A pinion is wanted for the shaft of an 8 mm coreless motor in a micro servo. The shaft is 0.7 mm thick with a straight knurl, and ends 1.9 mm above the motor's face. The motor's boss takes up the first 0.5 mm.

It drives a steel wheel with 38 teeth, module 0.15, 20°, profile shift -0.5, thinned by 0.03 mm for backlash, whose axis is 3.525 mm away and whose teeth lie 0.95 to 1.45 mm above the motor's face. The motor goes in after the gears are closed in, so the pinion has to pass through a 2.51 mm hole and find that wheel unseen. Another gear turns overhead at 2.45 mm.

Stall torque is 1.3 mN·m, with constant reversals, and speed is up to 39,000 rpm. We build 5,000 servos a year with one pinion each.

Nine teeth follow from the centre distance: 2 × 3.525 / 0.15 - 38. Shifted outward by half a module they escape undercut, and the pinion is 1.77 mm across, so it passes the 2.51 mm hole easily.

The root circle is only 1.125 mm, which leaves 0.22 mm of steel round the bore. There is no room for a set screw or a key. The bore is broached to 0.68 mm and pressed onto the 0.7 mm knurl. For that the steel stays unhardened: the knurl can bite, where a hard, thin ring could crack. The load allows it, since 1.3 mN·m on a 0.675 mm radius is about 2 N.

The pinion is 1.2 mm long, more than twice the wheel's face, to give the press fit length. Flush with the shaft's end, it clears the boss by 0.2 mm. The upper tooth ends are chamfered to find the wheel. Metal injection moulding forms the fine teeth directly.

The model, in FreeCAD:

```python
"""Motor pinion. z = 0 is its lower end, which sits 0.7 mm above the motor's face."""

import math
import FreeCAD as App
import Part
from FreeCAD import Vector

length = 20
edge_break = 0.1
m, teeth, shift, pressure_angle = 0.15, 9, 0.5, 20
pinion_addendum = 0.9
motor_pinion_h = 1.2
pinion_bore = 0.68  # takes the straight knurl of the motor's shaft


def polar(r, degrees):
    return Vector(r * math.cos(math.radians(degrees)), r * math.sin(math.radians(degrees)), 0)


def involute(angle):
    return math.tan(angle) - angle


def gear_outline():
    """Involute teeth with round roots. Pinions are shifted outward."""
    alpha = math.radians(pressure_angle)
    pitch_r, step = m * teeth / 2, 360 / teeth
    base_r, tip_r, root_r = pitch_r * math.cos(alpha), pitch_r + m * (pinion_addendum + shift), pitch_r - m * (1.25 - shift)
    foot_r = root_r + 0.25 * m
    radii = [foot_r + (tip_r - foot_r) * t for t in (0, 0.15, 0.35, 0.65, 1)]  # a strongly curved flank takes two arcs

    def half(r):
        thickness = m * (math.pi / 2 + 2 * shift * math.tan(alpha))
        return math.degrees(thickness / (2 * pitch_r) + involute(alpha) - involute(math.acos(min(1, base_r / r))))

    edges = []
    for a in (k * step for k in range(teeth)):
        rising = [polar(r, a - half(r)) for r in radii]
        falling = [polar(r, a + half(r)) for r in reversed(radii)]
        root = [falling[-1], polar(root_r, a + step / 2), polar(foot_r, a + step - half(foot_r))]
        for points in (rising[:3], rising[2:], [rising[-1], polar(tip_r, a), falling[0]], falling[:3], falling[2:], root):
            edges.append(Part.Arc(*points).toShape())
    return Part.Face(Part.Wire(edges))


def pinion_blank(height):
    """A pinion on z = 0, with its teeth chamfered at the upper end, which slides into mesh."""
    top_r = m * (teeth / 2 + pinion_addendum + shift) - edge_break
    blank = gear_outline().extrude(Vector(0, 0, height))
    return blank.common(Part.makeCone(top_r + height, top_r, height))


bore = Part.makeCylinder(pinion_bore / 2, length, Vector(0, 0, -length / 2))

result = pinion_blank(motor_pinion_h).cut(bore)
Part.show(result)
```
